Workers steer a hanging glass lifter by the ends of its long steel tube, and those ends knock against racks. This part covers each end. It is the handle and the bumper, and it also stops a cup carrier from sliding off.

- Tube: 50 mm outside diameter, cut square, with a 1.5 mm chamfer. A keyway in its glass side, 6.4 mm wide and 3 mm deep, ends 92 mm from the tube's end.
- The carrier, about 4 kg with its cup, must stop 95 mm short of the tube's end. Its bracket closely surrounds the tube.
- The carrier's cup, 305 mm across, lies on the glass side of the tube. At the stop it covers this part. Pressed back by the glass, its back comes to 31.3 mm from the tube's axis, at a place 13 mm short of the tube's end. It can also lean about a degree, which brings it to 29.9 mm there.
- Cloth tape, 0.8 mm thick, is wound round the shank.
- A hand's shove on the carrier, taken as 300 N, must not push the part off.
- It goes on and comes off by hand with soapy water, without holes in the tube.
- Gloved hands, water and glass dust.
- 300 a year.

Grip, bumper and stop in one piece, held without holes, point to a rubber sleeve stretched over the tube. EPDM stands up to water and ageing, and 300 a year justify a simple two-part mould that opens at the widest rim.

The bore is 47 mm on a 50 mm tube, a stretch of 6%. Over 95 mm of length this should hold about 580 N dry, at a friction of 0.8, an estimate still to be tested. Wet, at a friction of about 0.3, only 220 N are left, which is less than the shove, and soap left from fitting makes it less still. So a worm-drive hose clip, 50 to 70 mm and 12 mm wide, goes round the shank 15 mm behind the mouth, with its screw away from the glass. It is the kind with a thumb screw, so that it too goes on and comes off by hand. A pull of 300 N in the clip's band presses the rubber on the tube with 1.9 kN and adds about 570 N in the wet. That makes about 790 N, and the shove is still held at a friction of 0.12. The mouth opens to 51 mm so that it starts easily over the tube, and its end face is the carrier's stop.

Outside, the shank is straight and 55 mm thick, or 58 mm once it is stretched on the tube. That is more than a gloved hand can close round, but enough to push and steer by. It then flares to 76 mm at the end, which keeps the hand from slipping off. The end face is hollow: 6 mm thick in the middle, with a rim that stands 4 mm higher and meets an obstacle first.

The cup sets the thickness of the neck. A shank that grew to 64 mm there would grip the tube harder, but on the tube and with its tape it would reach 33.7 mm from the axis where the pressed-back cup comes to 31.3 mm. They would collide by 2.4 mm, and by 3.8 mm where the cup leans. The straight shank reaches 29.6 mm, which clears the leaning cup too, by 0.3 mm. Its thinner wall costs over a quarter of the rubber's own hold, about 80 N in the wet, and the clip more than makes up for it. With the carrier right out, the cup still leaves no room for fingers behind the shank, so the hand then pushes on its front or on the end.

The part in FreeCAD (millimetres):

```python
"""End cap. Rubber bumper, hand grip and stop of the outer carrier; z = 0 lies on the tube's end, and the bore is stretched over the tube."""

import math

import FreeCAD as App
import Part
from FreeCAD import Vector

TUBE_D = 50
CAP_L, CAP_FLOOR = 105, 10
CAP_GRIP = 3                                    # stretched 6%, a dry cap should hold about 580 N (untested); a hose clip round the shank holds it in the wet
CAP_MOUTH_D, CAP_NECK_D, CAP_FLARE_D, CAP_FLARE_L = 55, 55, 76, 18      # a thicker neck would meet the pressed-back cup

mouth, neck, bore = CAP_FLOOR - CAP_L, CAP_FLOOR - CAP_FLARE_L, (TUBE_D - CAP_GRIP) / 2
points = [Vector(x, 0, z) for x, z in (
    (CAP_NECK_D / 2, neck), (CAP_MOUTH_D / 2, mouth), (TUBE_D / 2 + 0.5, mouth), (bore, mouth + 4), (bore, 0), (0, 0),
    (0, CAP_FLOOR - 4), (bore, CAP_FLOOR - 4), (bore + 4, CAP_FLOOR), (CAP_FLARE_D / 2 - 1, CAP_FLOOR),
    (CAP_FLARE_D / 2, CAP_FLOOR - 1), (CAP_FLARE_D / 2, CAP_FLOOR - 4))]

# hollow flare of radius 24, from the rim down to the neck
flare_r = 24
start, end = points[-1], points[0]
chord = end - start
sagitta = flare_r - math.sqrt(flare_r ** 2 - (chord.Length / 2) ** 2)
middle = (start + end) * 0.5 + Vector(chord.z, 0, -chord.x) * (sagitta / chord.Length)
flare = Part.Arc(start, middle, end).toShape()

profile = Part.Face(Part.Wire(Part.makePolygon(points).Edges + [flare]))
cap = profile.revolve(Vector(0, 0, 0), Vector(0, 0, 1), 360)

result = cap
Part.show(result)
```
